- Links the piston of a robot's counterbalance cylinder to a bearing eye on the arm.
- Datum: the eye's centre; distances run back along the axis.
- Eye: flat face at 76 mm, with an M24 × 2 thread 34 mm deep.
- Piston: front face at 436 mm, with an M24 × 2 thread 31.5 mm deep in a hole of 36.5 mm.
- In between, the rod slides through a seal and a wiper made for 35 mm, over a stroke of 190 mm.
- Load: always a pull, 31 kN in work and 46 kN at the safety pressure. Both ends of the cylinder pivot, so side load is small.
- Oil inside; outside, a bellows keeps off most dust and spatter.
- 800 pieces a year.

The seals set the diameter at 35 mm, and the two faces set 360 mm between shoulders. The load never pushes, so buckling plays no part and the threaded ends decide the strength.

Each end is an M24 × 2 stud with a 4 mm undercut, which lets the shoulder seat flat on its neighbour. The undercut is 21 mm in diameter, or 346 mm². That gives 90 MPa in work and 133 MPa at the safety pressure, modest for 42CrMo4 under a repeated pull. The stud for the piston is 28 mm long and the one for the eye 30 mm, so both stop short of their holes' ends.

The rod is turned, then ground and hard-chromed on its sliding length, since the seal's life depends on that surface. The 1.4 mm chamfers on the ends start the threads. The seal and the wiper slide on over the eye's shoulder, and there such a chamfer would be too steep: it stands at 45°, where such seals want 15 to 20°. So this shoulder has a 20° taper 4 mm long, which starts at a diameter of 32.1 mm. Its edges are rounded and polished by hand.

A rod that is round all along would have nothing to hold it by while the eye is tightened against its shoulder. The piston is inside the cylinder by then, and a grip on the round chrome slips or scars it. So two flats, 30 mm across, are milled on the rod before it is chromed, from the eye's shoulder to 104 mm on the brief's scale. They leave about 900 mm² of steel, so the undercuts still decide the strength. The seal and the wiper slide on over these too, so toward the piston each flat runs out at 20°, which takes it to 111 mm, and all its edges are rounded and polished by hand. Toward the eye it is open, since a step there would catch the seal and the wiper on their way off. The wiper never comes nearer to the eye's centre than about 150 mm, so they stay clear of it in work.

The part in CadQuery (millimetres):

```python
"""Piston rod, along z. The eye's centre is z = 0 and the piston lies toward -z, so distances back from the eye are negative here."""

import cadquery as cq

ROD_D = 35
ROD_L, PISTON_L, PISTON_THREAD = 484, 48, 28  # from the eye's centre to the piston's back; the rod ends in a blind hole
SLOPE, TAPER_L = 0.364, 4  # rise of the 20 degree slopes that the seals slide up; length of the taper at the eye's shoulder
FLATS, FLATS_END = 30, -104  # across the two spanner flats, and where they begin to run out
THREAD_D, GROOVE_D, GROOVE_L = 24, 21, 4
CHAMFER = 1.4

ROD_SHOULDER = PISTON_L - ROD_L
EYE_SHOULDER, ROD_TOP = -76, -46
ROD_BOTTOM = ROD_SHOULDER - PISTON_THREAD

ROD_PROFILE = [
    (0, ROD_BOTTOM),
    (THREAD_D / 2 - CHAMFER, ROD_BOTTOM),
    (THREAD_D / 2, ROD_BOTTOM + CHAMFER),
    (THREAD_D / 2, ROD_SHOULDER - GROOVE_L),
    (GROOVE_D / 2, ROD_SHOULDER - GROOVE_L),
    (GROOVE_D / 2, ROD_SHOULDER),
    (ROD_D / 2 - CHAMFER, ROD_SHOULDER),
    (ROD_D / 2, ROD_SHOULDER + CHAMFER),
    (ROD_D / 2, EYE_SHOULDER - TAPER_L),  # the eye's shoulder has a taper instead of its chamfer
    (ROD_D / 2 - SLOPE * TAPER_L, EYE_SHOULDER),
    (GROOVE_D / 2, EYE_SHOULDER),
    (GROOVE_D / 2, EYE_SHOULDER + GROOVE_L),
    (THREAD_D / 2, EYE_SHOULDER + GROOVE_L),
    (THREAD_D / 2, ROD_TOP - CHAMFER),
    (THREAD_D / 2 - CHAMFER, ROD_TOP),
    (0, ROD_TOP),
]
ROD_FLAT = [(FLATS / 2, -75), (FLATS / 2, FLATS_END), (FLATS / 2 + 5, FLATS_END - 5 / SLOPE), (FLATS / 2 + 5, -75)]  # what is milled off one side, (x, z)
# The edges of the taper and the flats are rounded and polished by hand, which isn't drawn

rod = cq.Workplane("XZ").polyline(ROD_PROFILE).close().revolve(360, (0, 0, 0), (0, 1, 0))
flat = cq.Workplane("XZ").polyline(ROD_FLAT).close().extrude(20, both=True)

result = rod.cut(flat).cut(flat.mirror("YZ"))
```
